- A telescopic shaft turns a robot's tool while its length changes by up to 386 mm, several times a second at short strokes. Four bushes guide its rods and pass on the torque.
- Rods: carbon fibre, ground to 14 h6, 18 mm from the shaft's axis. Rated torque is 12 N m, shared by the four.
- Datum: the holder's outer face. The seat is a 17.5 mm bore, 24 mm long, with a lead-in whose mouth is 18.6 mm. At its far end it opens to 18.5 mm over 2.1 mm.
- The bush may stand up to 9 mm out of the outer face.
- No oil or grease. Play should stay small as the bush wears, and a fitter must be able to change it by hand.
- 1,200 a year.

Dry running on carbon rods points to PTFE filled with carbon and graphite. The bush is turned and then slit.

With the shaft's joints straight, each one carries 12,000 / (4 × 18) = 167 N. The seat gives only 24 mm of length, so an 8 mm collar outside it lengthens the guide to 32 mm. Pressure is then 167 / (14 × 32) = 0.37 MPa. This grade bears 0.7 MPa m/s without end, so the mean speed may reach 1.9 m/s at rated torque, and less with the joints bent.

A 2 mm slit runs the whole length. Halfway along the seat, a groove 1.4 mm wide takes a 1 mm O-ring, which the seat squeezes so that it closes the bush onto its rod as it wears. The bore starts at 14.03 mm.

The collar, 20 mm across, stops the bush one way. An 18.1 mm barb snaps into the far recess and holds it the other way. The slit lets the barb close while it is pushed in.

The model, in CadQuery:

```python
"""Slide bush. z = 0 is the collar's free end; the holder's outer face lies at z = 8, and z rises into the seat."""

import cadquery as cq

SLIP = 0.03
RAIL_D = 14
BOSS_H = 24
SLIDE_BUSH_D = 17.5
BUSH_COLLAR_D, BUSH_COLLAR_T, BUSH_BARB_D, BUSH_BARB_L, BUSH_SLIT = 20, 8, 18.1, 2, 2
BUSH_L = BUSH_COLLAR_T + BOSS_H
BUSH_GROOVE_D = 15.75
BUSH_GROOVE_W = 1.4

BUSH_GROOVE = [BUSH_L - (BOSS_H + side * BUSH_GROOVE_W) / 2 for side in (1, -1)]
SLIDE_BUSH = [
    ((RAIL_D + SLIP) / 2, 0),
    (BUSH_COLLAR_D / 2, 0),
    (BUSH_COLLAR_D / 2, BUSH_COLLAR_T),
    (SLIDE_BUSH_D / 2, BUSH_COLLAR_T),
    (SLIDE_BUSH_D / 2, BUSH_GROOVE[0]),
    (BUSH_GROOVE_D / 2, BUSH_GROOVE[0]),
    (BUSH_GROOVE_D / 2, BUSH_GROOVE[1]),
    (SLIDE_BUSH_D / 2, BUSH_GROOVE[1]),
    (SLIDE_BUSH_D / 2, BUSH_L - BUSH_BARB_L),
    (BUSH_BARB_D / 2, BUSH_L - BUSH_BARB_L),
    (SLIDE_BUSH_D / 2 - 0.2, BUSH_L),
    ((RAIL_D + SLIP) / 2, BUSH_L),
]

bush = cq.Workplane("XZ").polyline(SLIDE_BUSH).close().revolve(360, (0, 0), (0, 1))

slit = (
    cq.Workplane("XY")
    .box(BUSH_SLIT, BUSH_COLLAR_D, BUSH_L, centered=(True, False, False))
)

result = bush.cut(slit)
```
